If a robot's elbow runs past its range, a polyurethane sleeve under the outer arm hits the flank of the inner arm. Your part holds that sleeve.

Take z = 0 at the underside of the outer arm's frame, z up. The frame offers a Ø16 bore, 3.5 mm deep, and above it a Ø9 hole for an M8 screw whose head seats at z = 10. The sleeve is bought: Ø28 outside, Ø14 bore, 15 mm long, 95 Shore A. The inner arm's top face is at z = −11, with a 1.5 mm rounded edge, and its flank runs down 38 mm from there.

The blow is about 4 kN sideways. Only the sleeve may touch the arm, and it must stay on without glue but come off by hand tools when worn. 600 pins a year, used indoors.

A 4 kN blow on a short cantilever decides this part. It is turned from C45 bar and blackened, since everything on it is round.

A Ø16 × 3 spigot enters the frame's bore and takes the shear, so the M8 screw only has to clamp. The Ø28 foot gives that joint a wide base. It is 8 mm long and ends 3 mm above the inner arm, which keeps steel off the casting, while the sleeve below overlaps the flank by more than 10 mm.

The weakest section is where the Ø14 neck leaves the foot, because the core hole of the M8 thread runs into it. The blow lands about 9.75 mm below, so the moment is 39 N m and the stress about 150 MPa, well within C45.

At the free end a Ø16.5 lip, chamfered below, holds the sleeve. The sleeve is stretched over it and can be pulled off again.

The model, in build123d:

```python
"""Stop pin. Carries the elbow's buffer, which is stretched over its lip; z = 0 at the frame."""

import math
from build123d import *

FIT, LEAD_IN = 0.02, 0.5  # play of a pilot on its diameter; chamfer at its mouth
PITCH = {2.5: 0.45, 3: 0.5, 4: 0.7, 5: 0.8, 6: 1, 8: 1.25}
TAP_DRILL = {2.5: 2.05, 3: 2.5, 4: 3.3, 5: 4.2, 6: 5, 8: 6.8}
DRILL_POINT = 140
STOP_SPIGOT_D, STOP_SPIGOT_L, STOP_FOOT_L, STOP_TAP, STOP_LIP_D, STOP_LIP_L = 16, 3, 8, 11, 16.5, 2
BUFFER_D, BUFFER_BORE, BUFFER_L = 28, 14, 15


def tan(degrees):
    return math.tan(math.radians(degrees))


def turned(profile):
    """The solid of a half section, (radius, height), about Z."""
    with BuildPart() as body:
        with BuildSketch(Plane.XZ):
            Polygon(*profile, align=None)
        revolve(axis=Axis.Z)
    return body.part


def point_length(d):
    return d / 2 / tan(DRILL_POINT / 2)


def drill_depth(d, depth):
    """How deep the core hole of a blind thread runs at its full diameter."""
    return depth + 2 * PITCH[d]


class TapHole(BasePartObject):
    """A blind thread, over its core hole and the drill's point."""

    def __init__(self, d, depth):
        core, deep = TAP_DRILL[d], drill_depth(d, depth)
        shape = turned([(0, 0), (d / 2, 0), (d / 2, -depth), (core / 2, -depth), (core / 2, -deep), (0, -deep - point_length(core))])
        super().__init__(shape, mode=Mode.SUBTRACT)


STOP_PIN_END = -STOP_FOOT_L - BUFFER_L - STOP_LIP_L
STOP_PIN_PROFILE = [((STOP_SPIGOT_D - FIT) / 2 - LEAD_IN, STOP_SPIGOT_L), ((STOP_SPIGOT_D - FIT) / 2, STOP_SPIGOT_L - LEAD_IN), ((STOP_SPIGOT_D - FIT) / 2, 0),
                    (BUFFER_D / 2, 0), (BUFFER_D / 2, -STOP_FOOT_L), (BUFFER_BORE / 2, -STOP_FOOT_L), (BUFFER_BORE / 2, STOP_PIN_END + STOP_LIP_L),
                    (STOP_LIP_D / 2, STOP_PIN_END + STOP_LIP_L), (STOP_LIP_D / 2, STOP_PIN_END + 1.5), (STOP_LIP_D / 2 - 1.5, STOP_PIN_END)]

with BuildPart() as pin:
    with BuildSketch(Plane.XZ):
        Polygon((0, STOP_SPIGOT_L), *STOP_PIN_PROFILE, (0, STOP_PIN_END), align=None)
    revolve(axis=Axis.Z)
    with Locations((0, 0, STOP_SPIGOT_L)):
        TapHole(8, STOP_TAP)

result = pin.part
```
